Design the left lower leg of a 30 kg robot, 200 a year. The knee axis is y (outward), with x forward and z up. The knee drive's output face is at y = 33: six M5 threads and three 5 mm pins on a 30 mm circle, a 20 mm centring recess 1.5 mm deep, peak 130 N m. The thigh fills a 56 mm radius round the axis, from y = -33 to 34. A bearing cheek is screwed on at y = -33 by M4 at (x, z) = (15, -62), (35, -62) and (34.5, -51). Two ankle drives, 58 mm across, lie along y at x = -14, z = -100 and -168, each set by a 4 mm dowel at y = 12 and -12. A band clamps them from behind by M4 at y = ±11, z = -66, -134 and -202. The upper drive's crank sweeps beyond y = 33 below z = -65.5. At z = -280 a 21.7 mm wide joint hangs between the 1 mm flanges of two bushes, 10 mm outside, that carry 2 kN each.

Knee, calf drives and ankle must stay in line, so the shank is one piece of 7075, milled mainly from its two sides.

At the knee a 6.5 mm web passes outside the thigh. Its hub is 10.5 mm high, but recessed to 4 mm under the screw heads. The three pins take the torque: 130 / (3 x 0.015) = 2.9 kN each, or 147 MPa in shear. In front, below the thigh's sweep, a bridge reaches across to the cheek.

The shin is 32 mm wide and bows forward round the drives. Its two half-round saddles stop 0.5 mm short of the drives' middle, so that the band can squeeze them. Four windows lighten it, and a corner is cut away for the upper crank.

The ankle fork leaves two 4 mm cheeks: 2,000 N / (10 x 4) = 50 MPa under each bush.

CAD program (CadQuery, mm):

```python
"""Left shank."""

import math
import cadquery as cq

SHANK = 280
SLIP = 0.02
BOND = 0.05
LEAD_IN = 0.4
PITCH = {2: 0.4, 3: 0.5, 4: 0.7, 5: 0.8, 6: 1}
CLEAR = {2: 2.4, 3: 3.4, 4: 4.5, 5: 5.5, 6: 6.6}  # ISO 273 medium

KEY, KEY_Z = (4, 8), 22  # a cradle's dowel, half of it standing out; its place behind the output face
PILOT_DEPTH = 1.5
OUT_PILOT, OUT_SCREW, OUT_CIRCLE = 20, 5, 30
OUT_SEAT = 4  # a link's thickness under its screw heads
OUT_DOWEL, OUT_DOWEL_CIRCLE = 5, 30  # the planet pins run on through the flange into the link
SMALL_D = 58
KNEE_LENGTH = 65
CLAMP_GAP = 1
KNEE_FLANGE_Y, KNEE_HEAD_R, KNEE_HEAD, KNEE_WEB, KNEE_CAP_D, KNEE_ROOM = 33, 38, 10.5, 6.5, 42, 56
KNEE_CHEEK_Y = KNEE_FLANGE_Y - KNEE_LENGTH - 1
KNEE_CHEEK_SPOTS = [(15, -62), (35, -62), (34.5, -51)]
SHIN_HALF, FORK_HALF, FORK_DEPTH, FORK_R, ANKLE_R = 16, 12, 32, 9, 12
SHIN_WINDOWS = [[(32.5, -79), (19.5, -79), (25, -101), (32.5, -101)], [(32.5, -116), (21, -116), (6, -134), (21, -152), (31, -152)],
                [(29, -168), (25, -168), (13, -203), (21.5, -203)], [(17.5, -219), (13, -219), (9, -234), (13.5, -234)]]
CALF_X, CALF_Z, CALF_FLANGE_Y = -14, (-100, -168), 34  # upper drive's output faces out, lower one's in
CALF_MID, CALF_STEP = sum(CALF_Z) / 2, CALF_Z[0] - CALF_Z[1]
CALF_SPOTS = [(y, z) for y in (-11, 11) for z in (-CALF_STEP, 0, CALF_STEP)]
CALF_KEYS = [(s * (CALF_FLANGE_Y - KEY_Z), z) for s, z in zip((1, -1), CALF_Z)]
CRANK_TOP = -65.5
PIVOT_OD = 10  # housing bore


def polar(r, degrees):
    return (r * math.cos(math.radians(degrees)), r * math.sin(math.radians(degrees)))


def side(y):
    """Sketch plane (x, z) at y; it extrudes toward -y."""
    return cq.Workplane("XZ", origin=(0, y, 0))


def front(x):
    """Sketch plane (y, z) at x; it extrudes toward +x."""
    return cq.Workplane("YZ", origin=(x, 0, 0))


def belt(plane, *circles):
    """The outline of a belt run anticlockwise round circles (x, y, r)."""
    spans = []
    for (x0, y0, r0), (x1, y1, r1) in zip(circles, circles[1:] + circles[:1]):
        spans.append(math.degrees(math.atan2(y1 - y0, x1 - x0) - math.acos((r0 - r1) / math.hypot(x1 - x0, y1 - y0))))
    path = plane
    for i, (x, y, r) in enumerate(circles):
        wrap = (spans[i] - spans[i - 1]) % 360
        turns = [polar(r, spans[i - 1] + wrap * t) for t in (0, 0.5, 1)]
        start, middle, end = [(x + dx, y + dy) for dx, dy in turns]
        path = path.lineTo(*start) if i else path.moveTo(*start)
        path = path.threePointArc(middle, end)
    return path.close()


def posts(plane, d, height, spots=((0, 0),)):
    """Round bosses on a plane; a negative height runs against its normal."""
    return plane.pushPoints(list(spots)).circle(d / 2).extrude(height)


def tapped(plane, size, depth, spots):
    """Blind threads, the core drilled two pitches deeper."""
    core = posts(plane, size - PITCH[size], depth + math.copysign(2 * PITCH[size], depth), spots)
    return posts(plane, size, depth, spots).union(core)


def block(x, y, z):
    """A box between two values on each axis."""
    return cq.Workplane("XY").box(x[1] - x[0], y[1] - y[0], z[1] - z[0], centered=False).translate((x[0], y[0], z[0]))


def make_left_shank():
    """Knee head, a bridge for the cheek, a bowed and windowed shin with two saddles, and the ankle fork."""
    rear, outer, bottom = CALF_X + CLAMP_GAP / 2, KNEE_FLANGE_Y + 1 + KNEE_WEB, CALF_MID - CALF_STEP - 5

    # shin
    shank = (
        side(0)
        .moveTo(rear, -40)
        .lineTo(rear, bottom)
        .lineTo(4, bottom - 10)
        .lineTo(-ANKLE_R, 6 - SHANK)
        .lineTo(-ANKLE_R, -SHANK)
        .threePointArc((0, -SHANK - ANKLE_R), (ANKLE_R, -SHANK))
        .lineTo(ANKLE_R, 6 - SHANK)
        .lineTo(42, -165)
        .lineTo(42, KNEE_CHEEK_SPOTS[1][1])
        .close()
        .extrude(SHIN_HALF, both=True)
    )
    for x, z, r in [(4, bottom - 10, 12), (-ANKLE_R, 6 - SHANK, 20), (ANKLE_R, 6 - SHANK, 20), (42, -165, 300)]:
        shank = shank.edges("|Y").edges(cq.selectors.NearestToPointSelector((x, 0, z))).fillet(r)
    shank = shank.cut(posts(side(SHIN_HALF), SMALL_D, 2 * SHIN_HALF, [(CALF_X, z) for z in CALF_Z]))
    for corners in SHIN_WINDOWS:
        shank = shank.cut(belt(side(SHIN_HALF), *[(*corner, 5.5) for corner in corners]).extrude(2 * SHIN_HALF))

    # knee head and bridge
    head = belt(side(outer), (0, 0, KNEE_HEAD_R), *[(*spot, 7) for spot in KNEE_CHEEK_SPOTS[:2]])
    shank = (
        shank.union(head.extrude(outer - KNEE_CHEEK_Y))
        .cut(posts(side(KNEE_FLANGE_Y + 1), 2 * KNEE_ROOM, 80))
        .cut(block((0, 50), (CALF_FLANGE_Y - 1, outer), (CALF_Z[0], CRANK_TOP)))  # room for the upper crank
        .union(posts(side(KNEE_FLANGE_Y), KNEE_CAP_D + 8, -KNEE_HEAD))
        .cut(posts(side(KNEE_FLANGE_Y + OUT_SEAT), KNEE_CAP_D, -KNEE_HEAD))
        .cut(posts(side(KNEE_FLANGE_Y + KNEE_HEAD), KNEE_CAP_D + 3, 1))
    )

    # output flange seat: pilot, dowel holes and six screw holes
    pilot = posts(side(KNEE_FLANGE_Y), OUT_PILOT - SLIP, PILOT_DEPTH - 0.2).faces("<Y").edges().chamfer(LEAD_IN)
    seat = side(KNEE_FLANGE_Y)
    shank = (
        shank.union(pilot)
        .cut(seat.polarArray(OUT_DOWEL_CIRCLE / 2, 0, 360, 3).circle((OUT_DOWEL + BOND) / 2).extrude(-KNEE_HEAD))
        .cut(seat.polarArray(OUT_CIRCLE / 2, 30, 360, 6).circle(CLEAR[OUT_SCREW] / 2).extrude(-KNEE_HEAD))
    )

    # ankle fork
    fork = block((-40, 40), (-FORK_HALF, FORK_HALF), (-SHANK - 20, FORK_DEPTH - SHANK)).edges("|X and >Z").fillet(FORK_R)
    shank = shank.cut(fork).cut(posts(side(SHIN_HALF), PIVOT_OD, 2 * SHIN_HALF, [(0, -SHANK)]))

    # dowels and threads
    return (
        shank.cut(posts(front(CALF_X), KEY[0] - SLIP, SMALL_D / 2 + KEY[1], CALF_KEYS))
        .cut(tapped(side(KNEE_CHEEK_Y), 4, -9.5, KNEE_CHEEK_SPOTS))
        .cut(tapped(front(rear), 4, 8.5, [(y, CALF_MID + z) for y, z in CALF_SPOTS]))
    )


result = make_left_shank()
```
